The front of a benchtop oven's cabinet is a thin steel frame. One rail above it and one below join its edges to the cabinet skin.

- Skin: 678 mm wide inside, with 21 mm inside corner radii.
- From the frame's edge it is 39 mm up to the roof's inner face and 41 mm down to the floor's. One design must serve both places; a gap of up to 2 mm at the floor is allowed.
- The frame's edges turn back in lips that end 12 mm behind the cabinet's front plane.
- Insulation starts 16 mm behind that plane.
- A latch post, 87.5 mm from the skin's left inner face, brings a forward pull of 149 N to the upper rail and 101 N to the lower one.
- The lower rail stays in view below the door.
- 2,000 rails a year.

The rail has to close a gap and carry the latch's pull sideways to the skin. It is an angle of 1 mm DC01, laser-cut and folded once, 678 mm long.

The web is 39 mm high, which fits the roof exactly and leaves the permitted 2 mm at the floor. Its two outer corners have a 21 mm radius to follow the skin.

The foot gives the stiffness. At the floor only the rail's ends meet the skin, so I treat it as a beam: 101 × 87.5 × 590.5 / 678 = 7,700 N·mm. A flat strip of 39 × 1 mm has a modulus of 39 × 1² / 6 = 6.5 mm³ and would see 1,180 MPa. With a 15 mm foot the modulus is about 65 mm³ and the stress 119 MPa, before the frame helps.

The foot also reaches 3 mm past the frame's 12 mm lip. That step takes a weld, and 1 mm remains before the insulation.

CAD program (OpenSCAD, mm):

```openscad
// Front rail.

$fn = 96;

T = 1;
WIDTH = 680;
TOP = 645;
CORNER = 22;
SEAM_HIGH = 605;
LIP = 15;

length = WIDTH - 2 * T;
height = TOP - T - SEAM_HIGH;
eps = 0.01;

// Rectangle from the origin with its corner there rounded.
module bend(w, h, r) {
    hull() {
        translate([r, r]) circle(r);
        translate([r, 0]) square([w - r, h]);
        translate([0, r]) square([w, h - r]);
    }
}

// Sheet folded square; the inside radius is one thickness.
module section() {
    difference() {
        bend(LIP, height + eps, 2 * T);
        translate([T, T]) bend(LIP, height + eps, T);
    }
}

// Front view of the rail, rounded at its top corners and open below.
module outline() {
    r = CORNER - T;
    hull() {
        for (x = [-1, 1])
            translate([x * (length / 2 - r), height - r]) circle(r);
        translate([-length / 2, -CORNER]) square([length, height - r + CORNER]);
    }
}

intersection() {
    rotate([90, 0, 90])
        linear_extrude(length + 2 * eps, center = true) section();
    translate([0, LIP + eps, 0])
        rotate([90, 0, 0])
            linear_extrude(LIP + 2 * eps) outline();
}
```
